Five power devices on a mains board need a common cooler: a bridge rectifier (6 W), a diode (1.5 W) and three transistors (3 W each), 16.5 W in all. Air at up to 45 °C flows along y, about 2 l/s through the whole case.

Datum, mm: x 0 is the plane of the devices' backs, with the devices on the + side; z 0 is the board's top; y runs along the board. Device screws, M3, are at z 15.75 and y 97, 119, 132, 148 and 162. Two M3 screws come up through the board at x −5, y 110 and 140. The devices' leads enter the board from x 2.2 on; keep metal at the board 3 from their pads, which reach to about x 1.

The cooler is live at 340 V. Keep 2.5 from the earthed cover, whose flange is at x −17.25 and whose top is at z 32.5. Other parts leave y 83 to 173 free. 100,000 a year.

Air along y and one section over the whole length call for an extrusion: 6063-T6 aluminium, sawn to 84 mm, drilled and tapped.

A 6 mm spine spreads the heat between the devices and gives their M3 screws 4.5 to 5.3 mm of thread. Five fins, 8 mm long and 1.5 mm thick, stand on the far side at 6 mm pitch. The section is then 14 mm deep and stays 3.25 mm from the cover's flange. The device screws, at z 15.75, fall midway between two fins, so drill and tap have a clear way out.

At the board the front face is cut back 2 mm over a height of 3.5 mm, which keeps the live metal 3 mm from the devices' pads. The foot is thickened by the same 2 mm at the rear, up to z 7.5. It so keeps 6 mm round the two screws from below, which reach 4.4 mm into blind holes tapped 5.5 mm deep.

The temperature at 45 °C air still has to be measured.

The model, in OpenSCAD:

```openscad
// Main sink.

$fn = 96;

SCREW_D = 3;
SINK_SPINE = 6;
FIN_T = 1.5;
FIN_L = 8;
FIN_PITCH = 6;
FIN_COUNT = 5;
REBATE_W = 2;  // the sink's foot stands back, 3 from the devices' pads
REBATE_H = 3.5;
DEVICE_Z = 2.5 * FIN_PITCH + FIN_T / 2;
FOOT_X = -REBATE_W - SINK_SPINE / 2;
FOOT_TAP = 5.5;
FOOT_DRILL = 6.5;
BRIDGE_Y = 97;
DIODE_Y = 119;
FET_YS = [132, 148, 162];
SINK_FROM = 86;
SINK_TO = 170;
SINK_FEET = [110, 140];
SINK_DEVICES = concat([BRIDGE_Y, DIODE_Y], FET_YS);

length = SINK_TO - SINK_FROM;
height = (FIN_COUNT - 1) * FIN_PITCH + FIN_T;
foot_w = SINK_SPINE + REBATE_W;
foot_h = FIN_PITCH + FIN_T;
fillet_r = 0.5;
eps = 0.01;

module section() {
    difference() {
        union() {
            // spine
            translate([-SINK_SPINE, 0]) square([SINK_SPINE, height]);
            // fins
            for (k = [0 : FIN_COUNT - 1])
                translate([-(SINK_SPINE + FIN_L), k * FIN_PITCH])
                    square([SINK_SPINE + FIN_L, FIN_T]);
            // foot
            translate([-foot_w, 0]) square([foot_w, foot_h]);
        }
        // rebate
        translate([-REBATE_W, -eps]) square([REBATE_W + eps, REBATE_H + eps]);
    }
}

// rounds outer and inner corners alike
module rounded(r) {
    offset(r = -r) offset(r = 2 * r) offset(delta = -r) children();
}

difference() {
    translate([0, SINK_TO, 0])
        rotate([90, 0, 0])
            linear_extrude(length)
                rounded(fillet_r) section();

    // device screws, through the spine
    for (y = SINK_DEVICES)
        translate([eps, y, DEVICE_Z])
            rotate([0, -90, 0])
                cylinder(d = SCREW_D, h = SINK_SPINE + 2 * eps);

    // tapped holes in the foot, from below
    for (y = SINK_FEET)
        translate([FOOT_X, y, -eps]) {
            cylinder(d = SCREW_D, h = FOOT_TAP + eps);
            cylinder(r = 1.25, h = FOOT_DRILL + eps);
        }
}
```
